Front half of a toy robot's torso; the back half meets it on the vertical mid-plane. Measure from the centre line, the floor and forward from that plane.

- Arm hubs: Ø15 journals at height 268, through side faces 51.5 out. A lug on each, 8 wide, points up to radius 18 at 40.2 to 42.35 out. It must be stopped there, arm hanging, against 0.2 N·m.
- Cross shaft: Ø6 journals at height 246, 43 out; it sets a gear mesh.
- Neck: Ø17, turning in a plate at 286.5 to 288.
- Main board: front face 19.7 forward, holes ±27 out at 238.9 and 272.9.
- Push button: Ø23 with a Ø26.2 flange, height 245.5, flange stop 33.3 forward. Its board's face is 26.6 forward, holes ±17.
- Bearing brackets: feet 15 forward, holes ±28 at 254.5 and 281.5.
- Waist: enters from below up to 221, 66 wide and 25 forward; two eyes, Ø8.1, ±22.5 at 228.5.
- Arm gearbox: on the cross shaft, 18.4 wide, front face 10.4 forward. It must rest on a rib at 229.
- Back half: screws at ±33, height 290.3, and through the waist's eyes. Round each, a Ø5.2 socket, 1.3 deep, is open to the mid-plane for a spigot.

The outside is glossy and gets dropped. 100,000 a year.

One piece has to place two boards, a button, a shaft and both arms, so I mould it in ABS and let the core form every seat. All the shaft axes lie on the mid-plane. Each bearing is therefore a half-round notch that opens with the mould: Ø15.2 for the hubs in the side walls, and a closer Ø6.12 for the cross shaft, because it sets a gear mesh.

The wall is 2 mm, also behind the raised breastplate, because the core follows its 1.1 mm rise. Over a smooth core that middle would be 3.1 mm thick, cool about 2.4 times as long and could sink.

Most ribs are only 0.7 mm at their free edges, because draft thickens them to about 1.2 mm at the wall. Gloss allows about 60% of the wall, which is just that; ribs that start at 1 to 1.2 mm would reach 1.5 mm or more and be likely to show. The two beside the arm gearbox start at 0.7 mm too, and reach only 6 mm along its sides, as longer ribs would be thicker at the wall. The cross shaft's bearings are then 0.7 mm wide: 0.2 N·m at the shoulder gear's 17.6 mm is about 12 N, under 3 MPa. Behind each hub's flange a web backs the thin bearing rib when an arm is pulled.

The ribs that stop the arm lugs start at 0.85 mm and also reach 1.2 mm; from 1.4 mm they would reach 1.7 mm. That is enough: 0.2 N·m at about 15 mm is 13 N, under 4 MPa on the two ribs of each lug. They end 4 mm forward, where the lug's face arrives. The neck's plate and the screw bosses carry more and stay thicker, so the first mouldings are checked for sink there before the mould gets its final polish.

Boards and brackets screw to bosses of different lengths, all reached from behind. The button's hole is Ø23.6 at its rear and steps to Ø26.7 behind the stop, so the flange can't come out. Four more bosses take the screws from the back half, which leaves no heads in front. Their 1.2 mm spigots align the halves.

CAD program (build123d, mm):

```python
"""Chest front. X runs across from the centre line, Y is the height above the floor (names in _Z are heights), Z points forward from the mid-plane."""

from bisect import bisect
from functools import cache
from itertools import accumulate
from math import atan2, copysign, cos, hypot, pi, radians, sin, tan
from build123d import *

WALL, RIB, STOUT_RIB = 2, 0.7, 0.85  # ribs behind glossy faces must be thin, or they leave sink marks; draft brings these to about 1.2 at the wall
DRAFT, RIB_DRAFT, DEEP_DRAFT = 1.5, 0.6, 0.52  # degrees
PLAY = 0.15  # a side, in moulded bearings and seats
ROOT, REACH = 0.5, 45  # a body starts this far below the parting and is trimmed there; ribs run this high and end in the wall
PILOT_D = 2.1
BOSS_D = 5.3
WELL_POST_D = 7.8
SPIGOT = 1.2
PILOT_DEPTH = 22
GROOVE_W, GROOVE_DEPTH = 1, 0.5  # panel lines
BOARD_T = 1.2
SHOULDER_Z = 268
NECK_SWING = 30
JAW_R = (27, 27.6)
NECK_D, NECK_FLANGE, NECK_LUG, DECK = 17, 24, (2, 15.5), (286.5, 288)
CHEST = [(0, 304, 2), (15, 302.5, 2), (28, 299, 2.1), (39, 295, 2.3), (48, 289.5, 2.5), (56.5, 281, 2.6), (60, 267, 2.6), (57, 254, 2.6), (51, 244, 2.5), (46, 235, 2.4), (40, 226.5, 2.4), (33, 220, 2.4),
         (18, 213, 2.4), (0, 211, 2.4)]
CHEST_CROWN, CHEST_DEPTH, CHEST_SIDE = (0, 255), 38, 51.5
BREASTPLATE, BREASTPLATE_RISE = [(6.2, 226), (15, 234), (23, 248), (26.5, 260), (27.3, 271), (26.5, 283), (23.5, 294)], 1.1
FLANK_LINE = [(47.5, 283), (43, 278), (37.5, 270.5), (33, 261), (30, 253)]
CREST, BROW = [(17.8, 259.8), (12.5, 272), (0, 278.3)], [(22, 251), (17.8, 258), (9.5, 262.6), (0, 264)]
VENTS = [(33.5, 291.5, 294.3), (39.5, 288.5, 292.2), (45.5, 285, 288.8)]  # x, from, to
BUTTON_Z = 245.5
BUTTON_D = 23
BUTTON_SEAT = 33.3
STUD_Z, STUD_D, STUD_FRONT = 222.5, 8.6, 33.5
BACK_DEPTH, PACK, PACK_FRONT = 34, (36, 227.2, 288.2, 6), 38  # the back and its pack: half width, from, to, cut corners
WAIST_EAR_X = 22.5
WAIST_EAR_Z = (191, 228.5)
CHEST_SCREW = (33, 290.3)
MAIN_Z = 255.9
MAIN_FACE = 18.5
MAIN_HOLES = (27, 17)
BUTTON_FACE = 26.6
BUTTON_SCREW_X = 17
FINAL_MODULE = 0.8
PINION_TEETH = 11
SHOULDER_TEETH = 44
CROSS_Z = SHOULDER_Z - FINAL_MODULE * (PINION_TEETH + SHOULDER_TEETH) / 2
BEARING_RIB = (42.5, 42.5 + RIB)
PINION_JOURNAL = 6
CLOSE_PLAY = 0.06
HUB_JOURNAL = 15
HUB_FLANGE = 22
HUB_LUG = (4, 18)
RATCHET_X = 40.2
BRACKET_FOOT = 15
BRACKET_SCREW = (28, 13.5)
CASE = [(-6, -10.4), (55.2, -10.4), (55.2, 19.7), (5, 19.7), (-10.4, 6), (-10.4, -6)]
CASE_HALF = 9.2
CASE_PEGS = [(17, 15), (48, 8)]
PEG_D = 3
WAIST, WAIST_FULL = [(199.7, 35.5, 26.3), (201.4, 35.2, 26), (205, 30.8, 23.8), (211.3, 31.5, 24.1), (212.3, 32.3, 24.7), (221, 33, 25)], 2.4


def slope(angle):
    return tan(radians(angle))


def polar(radius, angle):
    return radius * cos(radians(angle)), radius * sin(radians(angle))


def both_sides(half):
    """An outline from its right half."""
    return [*half, *[(-p[0], *p[1:]) for p in half[::-1] if p[0]]]


def grown(points, by):
    """A polygon with its sides moved out."""
    ahead, out = [*points[1:], points[0]], []
    way = copysign(1, sum(p[0] * q[1] - q[0] * p[1] for p, q in zip(points, ahead)))
    normals = [Vector(q[1] - p[1], p[0] - q[0]).normalized() * way for p, q in zip(points, ahead)]
    for p, a, b in zip(points, [normals[-1], *normals], normals):
        shift = (a + b) * (by / (1 + a.dot(b)))
        out.append((p[0] + shift.X, p[1] + shift.Y))
    return out


def curve(points, count=12):
    """Points at even steps on a spline."""
    line = Edge.make_spline([Vector(p) for p in points])
    return [((p := line @ (k / count)).X, p.Y) for k in range(count + 1)]


def prism(points, z0, z1, draft=0.0):
    """A polygon at z0, carried to z1; it grows on the way by the draft."""
    low, high = [(*p, z0) for p in points], [(*p, z1) for p in grown(points, abs(z1 - z0) * slope(draft))]
    sides = [[low[k - 1], low[k], high[k], high[k - 1]] for k in range(len(points))]
    return Solid(Shell([Face(Wire.make_polygon(corners)) for corners in (low, high, *sides)]))


def slab(x0, x1, y0, y1, z0, z1, draft=0.0):
    return prism([(x0, y0), (x1, y0), (x1, y1), (x0, y1)], z0, z1, draft)


def post(x, y, d, z0, z1, draft=0.0):
    """A round of diameter d at z0, carried to z1; it grows on the way by the draft."""
    base, high = Plane((x, y, z0), x_dir=(0.6, 0.8, 0), z_dir=(0, 0, z1 - z0)), abs(z1 - z0)
    return Solid.make_cone(d / 2, d / 2 + high * slope(draft), high, base) if draft else Solid.make_cylinder(d / 2, high, base)


def turned(profile, axis="Z", at=(0, 0)):
    """A profile of (radius, place along the axis), revolved about Z, or about X or Y through a point of the parting plane."""
    solid = Solid.revolve(Face(Wire.make_polygon([(r, 0, along) for r, along in profile])), 360, Axis.Z)
    ways = {"Z": ((1, 0, 0), (0, 0, 1)), "X": ((0, 0, -1), (1, 0, 0)), "Y": ((0, 0, -1), (0, 1, 0))}[axis]
    return Plane((*at, 0), *ways) * solid


def rod(d, start, end, axis, at=(0, 0)):
    return turned([(0, start), (d / 2, start), (d / 2, end), (0, end)], axis, at)


def dome(outline, crown, height, inset=0.0):
    """A smooth body over an outline of (x, y, fullness), lofted through its contour lines up to the crown; inset moves its skin inward."""
    rim, count, wires = Edge.make_spline([Vector(x, y) for x, y, _ in outline], periodic=True), 40, []
    fullness = lambda p: sum(n / (0.1 + hypot(p.X - x, p.Y - y)) ** 3 for x, y, n in outline) / sum(1 / (0.1 + hypot(p.X - x, p.Y - y)) ** 3 for x, y, _ in outline)
    spots = [(rim @ (k / count), rim % (k / count)) for k in range(count)]
    spokes = [(p + Vector(t.Y, -t.X) * inset - Vector(crown), fullness(p)) for p, t in spots]
    for f in (0, 0.2, 0.39, 0.56, 0.7, 0.81, 0.89, 0.945, 0.978, 0.994, 0.9995):
        z, points = f * (height - inset + ROOT) - ROOT, []
        for spoke, n in spokes:
            n += (2.3 - n) * f ** 6
            points.append(Vector(*crown, z) + spoke * ((1 - f ** n) ** (1 / n) * (1 - z * slope(DRAFT) / spoke.length)))
        wires.append(Wire([Edge.make_spline(points, periodic=True, parameters=list(range(count + 1)))]))
    return Solid.make_loft(wires)


def arch(y, x0, x1, height, n, widest, root, lean):
    """Half a section across Y, from x0 over its widest point to x1. n: 2 an ellipse, 5 nearly square."""
    fine = []
    for k in range(201):
        end, power = (x1, n[1]) if k < 100 else (x0, n[0])
        rise = abs(sin(k * pi / 200)) ** (2 / power) if 0 < k < 200 else 0
        reach = (abs(end - widest) - slope(DRAFT) * height * rise) * abs(cos(k * pi / 200)) ** (2 / power)
        z = rise * (height + root) - root
        fine.append(Vector(widest + copysign(reach, end - widest), y + lean * z, z))
    run = [0, *accumulate((b - a).length for a, b in zip(fine, fine[1:]))]
    spots = [(bisect(run, s := run[-1] * k / 18) - 1, s) for k in range(1, 18)]
    points = [fine[0], *(fine[i] + (fine[i + 1] - fine[i]) * ((s - run[i]) / (run[i + 1] - run[i])) for i, s in spots), fine[-1]]
    ways = [Vector(-slope(DRAFT), way * lean, way).normalized() * (run[-1] / 18) for way in (1, -1)]
    return Wire([Edge.make_spline(points, ways, parameters=list(range(19)), scale=False), Edge.make_line(points[-1], points[0])])


def even(rows, count=14):
    """Rows at even steps, on curves that pass through the given ones and never overshoot them."""
    steps = [hypot(b[0] - a[0], max(abs(v - u) for u, v in zip(a[1:4], b[1:4]))) for a, b in zip(rows, rows[1:])]
    rates = [[(v - u) / h for u, v in zip(a, b)] for a, b, h in zip(rows, rows[1:], steps)]
    slopes = [rates[0], *([2 * p * q / (p + q) if p * q > 0 else 0 for p, q in zip(a, b)] for a, b in zip(rates, rates[1:])), rates[-1]]
    for i in range(count):
        s, k = i * sum(steps) / (count - 1), 0
        while k < len(steps) - 1 and s > steps[k]:
            s, k = s - steps[k], k + 1
        t, h = s / steps[k], steps[k]
        yield [(1 + 2 * t) * (1 - t) ** 2 * a + t * (1 - t) ** 2 * h * p + t * t * (3 - 2 * t) * b + t * t * (t - 1) * h * q for a, b, p, q in zip(rows[k], rows[k + 1], slopes[k], slopes[k + 1])]


def body(rows, inset=0.0, root=ROOT, ruled=False, lean=(1, -1), closed=(1, 1)):
    """Half a body along Y through rows (y, x0, x1, height, fullness at x0, at x1, widest x); its end faces lean in for draft."""
    rows, moved = [list(r) for r in (rows if ruled else even(rows))], []
    for k, r in enumerate(rows):
        a, b = rows[max(k - 1, 0)], rows[min(k + 1, len(rows) - 1)]
        tilt = [atan2(b[i] - a[i], b[0] - a[0]) for i in (1, 2, 3)]
        along = inset * sin(tilt[2] / 2 + (tilt[1] - tilt[0]) / 4)
        across = [(inset - way * along * sin(t)) / cos(t) for t, way in zip(tilt, (-1, 1, 1))]
        moved.append([r[0] + along, r[1] + across[0], r[2] - across[1], r[3] - across[2], *r[4:]])
    for end, inner, way, shut in ((0, 1, 1, closed[0]), (-1, -2, -1, closed[1])):
        y = rows[end][0] + way * inset * (1 if shut else -0.3)
        while (moved[inner][0] - y) * way < 0.5:
            del moved[end]
        share = (y - moved[end][0]) / (moved[inner][0] - moved[end][0])
        moved[end] = [u + (v - u) * share for u, v in zip(moved[end], moved[inner])]
    leans = [slope(1) * (lean[0] + (lean[1] - lean[0]) * (r[0] - moved[0][0]) / (moved[-1][0] - moved[0][0])) for r in moved]
    return Solid.make_loft([arch(*r[:4], r[4:6], r[6], root, k) for r, k in zip(moved, leans)], ruled=ruled)


def centred(rows, n):
    """Rows for body() from (y, half width, height)."""
    return [(y, -half, half, height, n, n, 0) for y, half, height in rows]


def between(half, inset=0.0):
    """The room between two drafted side faces at x = -half and half."""
    return slab(inset - half, half - inset, -100, 400, -2, REACH + 5, -1)


def above(z=0.0):
    return slab(-200, 200, -100, 400, z, 100)


def one(shape):
    """The solid that a boolean leaves."""
    return max(shape.solids(), key=lambda s: s.volume)


def rib(x0, x1, y0, y1, z0=-1.0):
    """A rib that hangs from the inside of a shell down to z0."""
    return slab(x0, x1, y0, y1, z0, REACH, DEEP_DRAFT)


def tube(x, y, d, bore, z0, deep=REACH):
    """A hollow post that hangs from the inside of a shell down to z0."""
    return post(x, y, d, z0, REACH, RIB_DRAFT).cut(post(x, y, bore, z0 - 0.01, min(z0 + deep, REACH + 1), -RIB_DRAFT))


def band(y0, y1, draft=-0.8):
    """The room between two faces square to Y, which lean together as they rise."""
    return slab(-60, 60, y0, y1, -1, 32, draft)


def level(skin, x, y):
    """How high a skin stands over a point of the parting."""
    return max((p.Z for p, _ in skin.find_intersection_points(Axis((x, y, 0), (0, 0, 1)))), default=0)


def panel_line(skin, points, width=GROOVE_W, depth=GROOVE_DEPTH):
    """The cutter of a V groove that follows a line over a skin."""
    wires = []
    for k, p in enumerate(points):
        along = (Vector(points[min(k + 1, len(points) - 1)]) - Vector(points[max(k - 1, 0)])).normalized()
        a, b = (Vector(p) + Vector(along.Y, -along.X) * (side * width) for side in (1, -1))
        middle, rise = level(skin, *p), (level(skin, a.X, a.Y) - level(skin, b.X, b.Y)) / 2
        sunk = depth * hypot(1, rise / width)
        wires.append(Wire.make_polygon([(*p, middle - sunk), (a.X, a.Y, middle + rise + sunk), (b.X, b.Y, middle - rise + sunk)]))
    return Solid.make_loft(wires)


def panel(skin, lifted, strokes, bevel, inset=0.0):
    """A raised panel with a bevelled edge: the part of the lifted skin inside an outline of strokes; inset moves its edge inward."""
    points = grown([p for stroke in strokes for p in stroke[:-1]], -inset)
    starts = [0, *accumulate(len(stroke) - 1 for stroke in strokes)]
    foot = [(*p, level(skin, *p) - 0.2) for p in grown(points, bevel)]
    crest = [(*p, level(lifted, *p) + 0.2) for p in points]
    rings = [[(x, y, 1) for x, y, _ in foot], foot, crest, [(x, y, REACH) for x, y, _ in crest]]
    wires = [Wire([Edge.make_spline([Vector(p) for p in [*ring, ring[0]][a:b + 1]], parameters=list(range(b - a + 1))) for a, b in zip(starts, starts[1:])]) for ring in rings]
    return one(lifted & Solid.make_loft(wires, ruled=True))


def bosses(places, z0=-1.0, d=BOSS_D, deep=PILOT_DEPTH):
    """Bosses for tapping screws."""
    return [tube(x, y, d, PILOT_D, z0, deep) for x, y in places]


def fins(places, angles=(0, 90, 180, 270)):
    """Ribs that stand out from bosses."""
    return [Pos(x, y) * Rot(0, 0, angle) * rib(BOSS_D / 2 - 0.6, WELL_POST_D / 2 - 0.05, -RIB / 2, RIB / 2) for x, y in places for angle in angles]


def spigots(places):
    """The ends of the bosses, which stand out of the parting and set the two halves to each other."""
    return [Pos(x, y) * turned([(PILOT_D / 2 + 0.1, -SPIGOT), (BOSS_D / 2 - 0.45, -SPIGOT), (BOSS_D / 2 - 0.15, 0.3 - SPIGOT), (BOSS_D / 2 - 0.15, 0), (PILOT_D / 2 + 0.1, 0)]) for x, y in places]


def pair(x, y):
    return [(-x, y), (x, y)]


@cache
def chest_dome(inset, front):
    return dome(both_sides(CHEST), CHEST_CROWN, CHEST_DEPTH if front else BACK_DEPTH, inset)


@cache
def chest_skin(inset, front):
    skin = one(chest_dome(inset, front) & between(CHEST_SIDE, inset))
    if front:
        return skin
    half, low, high, cut = PACK
    outline = both_sides([(half - cut, low), (half, low + cut), (half, high - cut), (half - cut, high)])
    edge = [Wire.make_polygon([(*p, z) for p in grown(outline, by - inset)]) for z, by in ((12, 1.2), (PACK_FRONT - 1.5 - 0.4 * inset, 0), (PACK_FRONT - inset, -1.5 + 0.6 * inset))]
    return one(skin.fuse(Solid.make_loft(edge, ruled=True)))


CHEST_TOP_SCREWS = pair(*CHEST_SCREW)
CHEST_LOW_SCREWS = pair(WAIST_EAR_X, WAIST_EAR_Z[1])
MAIN_SCREWS = [(x, MAIN_Z + way * MAIN_HOLES[1]) for x in (-MAIN_HOLES[0], MAIN_HOLES[0]) for way in (-1, 1)]
BRACKET_SCREWS = [place for way in (-1, 1) for place in pair(BRACKET_SCREW[0], SHOULDER_Z + way * BRACKET_SCREW[1])]


def chest_ribs(front):
    """The neck's deck, the bearing ribs with the arms' stops, and the gearbox's cradle."""
    ribs = [rib(-32, 32, DECK[0], DECK[1] + 0.3)]
    cradle, seat = CROSS_Z - CASE_PEGS[0][0], (-CASE[0][1] if front else CASE[2][1]) + PLAY
    ribs.append(rib(-CASE_HALF - 1, CASE_HALF + 1, cradle - RIB / 2, cradle + RIB / 2, seat))
    fork = rib(CASE_HALF + 0.5, CASE_HALF + 0.5 + RIB, cradle - 3.6, cradle + 3.6, seat - 6)  # short, so that draft leaves it thin at the wall
    if not front:  # the forks take the gearbox's pegs
        fork = fork.cut(slab(0, 20, cradle - PEG_D / 2 - 0.2, cradle + PEG_D / 2 + 0.2, seat - 9.1, CASE_PEGS[0][1] + PEG_D / 2 + 0.2, -1))
    low, high = CROSS_Z - 7, SHOULDER_Z + HUB_LUG[1]
    backing = SHOULDER_Z - HUB_FLANGE / 2 + 1  # a web here backs the bearing rib where the flange of a pulled hub presses
    stops = [(y, HUB_LUG[0]) for y in (high - 4.5, high)] if front else [(SHOULDER_Z - HUB_LUG[0], HUB_FLANGE / 2 + 0.5)]
    side = [fork, rib(*BEARING_RIB, low, high), *(rib(BEARING_RIB[0], CHEST_SIDE, y, y + RIB) for y in (low, backing, high - 4.5 - STOUT_RIB)), *(rib(RATCHET_X, BEARING_RIB[1], y - STOUT_RIB, y, z) for y, z in stops)]
    if not front:
        reach = hypot(*NECK_LUG) * sin(atan2(*NECK_LUG) + radians(NECK_SWING)) + 0.03
        side.append(rib(reach, reach + 2, DECK[0] - WALL, DECK[0] + 1, 9.5))  # the neck's stop, in the back half only
    return [*ribs, *side, *(r.mirror(Plane.YZ) for r in side)]


def chest_notches():
    _, half, depth = WAIST[-1]
    waist = body(centred([(205, half + PLAY, depth + PLAY), (WAIST[-1][0] + 0.6, half + PLAY, depth + PLAY)], WAIST_FULL), ruled=True)
    head = one(turned([(0, DECK[0]), (JAW_R[1] + 1.3, DECK[0]), (JAW_R[1] + 1.3, 296), (JAW_R[1] + 7.3, 304), (0, 315)], "Y") & band(DECK[1], 310))
    # A hub runs in the side wall and in its bracket; the rib between them takes its thrust, and bears only when the arm is forced.
    hubs = [rod(HUB_JOURNAL + play, side * x0, side * x1, "X", (0, SHOULDER_Z)) for side in (-1, 1) for play, x0, x1 in ((0.4, 41.9, 46), (0.2, 46, 55))]
    chin_room = one(Pos(0, 0, 7) * rod(2 * JAW_R[0], DECK[0], 312, "Y") & band(DECK[1] + 0.05, 310))
    ring_ramp = Plane.YZ * prism([(DECK[1] - 0.7, -1), (DECK[1] + 0.2, -1), (DECK[1] + 0.2, 3)], -NECK_FLANGE / 2, NECK_FLANGE / 2)  # it leads the neck's friction ring in
    return [waist, head, chin_room, ring_ramp, rod(NECK_D + 2 * PLAY, DECK[0] - 2, DECK[1] + 2, "Y"), *hubs, rod(PINION_JOURNAL + 2 * CLOSE_PLAY, -46, 46, "X", (0, CROSS_Z))]


def chest_windows():
    return [post(0, BUTTON_Z, BUTTON_D + 0.6, BUTTON_SEAT - 1, 42, -1), post(0, BUTTON_Z, BUTTON_D + 3.7, BUTTON_SEAT, 28, 2), post(0, STUD_Z + 0.4, STUD_D - 3.4, 22, STUD_FRONT - WALL, -2)]


skin, lifted = chest_dome(0, True), chest_dome(-BREASTPLATE_RISE, True)
flank, flip = curve(BREASTPLATE, 8), lambda points: [(-x, y) for x, y in points]
collar = curve([flank[-1], (0, DECK[1] + 4), *flip(flank[-1:])], 6)
over_stud = [(x, STUD_Z + y) for x, y in (polar(hypot(flank[0][0], flank[0][1] - STUD_Z), angle) for angle in (120, 90, 60))]
outline = [flank, collar, flip(flank)[::-1], curve([*flip(flank[:1]), *over_stud, flank[0]], 6)]
breastplate = panel(skin, lifted, outline, 1.5)
# The core rises with the breastplate; its edge lies further in, so that the wall stays as thick under the bevel.
room = one(chest_skin(WALL, True).fuse(panel(chest_dome(WALL, True), chest_dome(WALL - BREASTPLATE_RISE, True), outline, 1.5, 0.8)))
lines = [curve(FLANK_LINE, 6), *[curve([(x, low), (x - 0.3, high)], 3) for x, low, high in VENTS]]
lines = [panel_line(skin, line) for line in lines]
lines += [*(line.mirror(Plane.YZ) for line in lines), *(panel_line(lifted, curve(both_sides(line))) for line in (CREST, BROW))]
stud = Pos(0, STUD_Z) * turned([(0, 24), (STUD_D / 2 + 0.2, 24), (STUD_D / 2, STUD_FRONT - 0.8), (STUD_D / 2 - 0.8, STUD_FRONT), (0, STUD_FRONT)])
inside = [*chest_ribs(True), *bosses(CHEST_TOP_SCREWS + CHEST_LOW_SCREWS), *fins(CHEST_LOW_SCREWS), *bosses(MAIN_SCREWS, MAIN_FACE + BOARD_T), *bosses(pair(BUTTON_SCREW_X, BUTTON_Z), BUTTON_FACE),
          *bosses(BRACKET_SCREWS, BRACKET_FOOT), post(0, BUTTON_Z, BUTTON_D + 3.3, BUTTON_SEAT, REACH, 1)]
with BuildPart() as shell:
    add(chest_skin(0, True))
    add(breastplate)
    add(stud)
    add(above(), mode=Mode.INTERSECT)
    add(lines, mode=Mode.SUBTRACT)
    add(room.cut(*inside), mode=Mode.SUBTRACT)
    add([*chest_notches(), *chest_windows()], mode=Mode.SUBTRACT)
    add(spigots(CHEST_TOP_SCREWS + CHEST_LOW_SCREWS))

result = shell.part
```
